Six of these per server blade, 120,000 a year, bond its steel tray to the walls of the bay that it slides into.

Datum: the midpoint between two 2.5 mm holes, 9.2 mm apart along the blade, on the underside of the tray's 1 mm floor. The side wall's outer face is 5.5 mm outwards. The wall is notched for 21 mm along the blade, centred on the datum, from 2.8 mm outwards. Inside the notch the wall begins again 3.2 mm below the floor's underside.

The bay's wall stands 0.8 mm outside the tray's wall when the blade is centred, and the contact must press on it there. The blade slides past lengthways, in both directions, and nothing may catch. Nothing may stand more than 0.3 mm above the floor's outer face. If the blade is pushed hard to one side, the contact must not be crushed. Dry air, up to about 50 °C.

The contact has to be springy, conduct without plating, and survive sliding. Hard stainless 301 strip, 0.2 mm thick, does all three. It is stamped and bent across the grain in a progressive die, with inside radii of 0.8 mm, four times the thickness.

A flat foot lies under the floor, with two holes for hollow rivets. From there the strip rises through the notch, stays level with the floor's outer face, and comes down outside the wall. Free, it stands 1.4 mm out from the wall, so a centred blade presses it in by 0.6 mm.

The short tip reaches below the notch's edge. When the blade is forced sideways, the tip lands on the wall and ends the bending.

The strip is 20 mm long along the blade, which fits the 21 mm notch. Its lower corners are cut on a slant, so the bay's edge meets a ramp in either direction, even if the blade enters off centre. The slant starts 0.8 mm above the floor's underside, where the strip is still 0.1 mm inside the wall's face, and runs to 5 mm in from each end at the tip's lower edge. A slant that started 0.5 mm below the underside would be too low: there the strip already stands 0.46 mm out from the wall, and with the blade more than 0.34 mm off centre the bay's edge would meet a square end and could catch.

The model, in OpenSCAD:

```openscad
// Earth spring. Drawn free: its crest stands 1.4 out of the tray, and the bay's wall presses it in.

$fn = 96;

RIVET_D = 2.4;
EARTH_PITCH = 9.2;
EARTH_T = 0.2;

eps = 0.01;

function unit(v) = v / norm(v);

// The direction square to d, on its left.
function left(d) = [-d.y, d.x];

function reversed(line) = [for (i = [len(line) - 1 : -1 : 0]) line[i]];

// The bend at b, on the left skin of a line that runs a, b, c.
function bend(a, b, c, t, r) =
    let (
        u = unit(b - a),
        v = unit(c - b),
        inward = unit(v - u),
        centre = b + inward * (r + t / 2) / (norm(u + v) / 2),
        turn = sign(cross(u, v)),
        radius = turn > 0 ? r : r + t,
        first = -turn * left(u),
        start = atan2(first.y, first.x),
        sweep = atan2(cross(u, v), u * v),
        steps = ceil($fn * abs(sweep) / 360)
    )
    [for (i = [0 : steps])
        let (angle = start + sweep * i / steps)
        centre + radius * [cos(angle), sin(angle)]];

// The left skin of a line, from end to end.
function skin(line, t, r) =
    let (n = len(line))
    concat(
        [line[0] + left(unit(line[1] - line[0])) * t / 2],
        [for (i = [1 : n - 2])
            each bend(line[i - 1], line[i], line[i + 1], t, r)],
        [line[n - 1] + left(unit(line[n - 1] - line[n - 2])) * t / 2]
    );

// Sheet of thickness t along a middle line in x, z, with inside radius r.
module bent(middle, t, r, width) {
    rotate([90, 0, 0])
        linear_extrude(width, center = true)
            // up the left skin, back along the other
            polygon(concat(skin(middle, t, r), skin(reversed(middle), t, r)));
}

// What a fillet of radius r takes off a corner at the origin, with the sheet at +x, -y.
module corner(r) {
    difference() {
        translate([-eps, -r])
            square([r + eps, r + eps]);
        translate([r, -r])
            circle(r);
    }
}

m = EARTH_T / 2;

difference() {
    bent([[-3.5, -m], [3.2, -m], [4.2, 1], [5.5, 0.8], [6.8, -4], [6.8, -4.6]], EARTH_T, 4 * EARTH_T, 20);

    for (s = [0, 1])
        mirror([0, s, 0])
            translate([-3.5, 10, -EARTH_T - eps])
                linear_extrude(EARTH_T + 2 * eps)
                    corner(0.6);

    // slanted edges lead it into the bay; they start inside the wall's face
    over = eps * [5, 5.4]; // along the slant, past both its ends
    for (s = [0, 1])
        mirror([0, s, 0])
            translate([4.5, 0, 0])
                rotate([90, 0, 90])
                    linear_extrude(3)
                        polygon([
                            [10, 0.8] + over,
                            [10 + over.x, -4.6 - over.y],
                            [5, -4.6] - over
                        ]);

    for (s = [-1, 1])
        translate([0, s * EARTH_PITCH / 2, -EARTH_T - eps])
            cylinder(d = RIVET_D + 0.1, h = EARTH_T + 2 * eps);
}
```
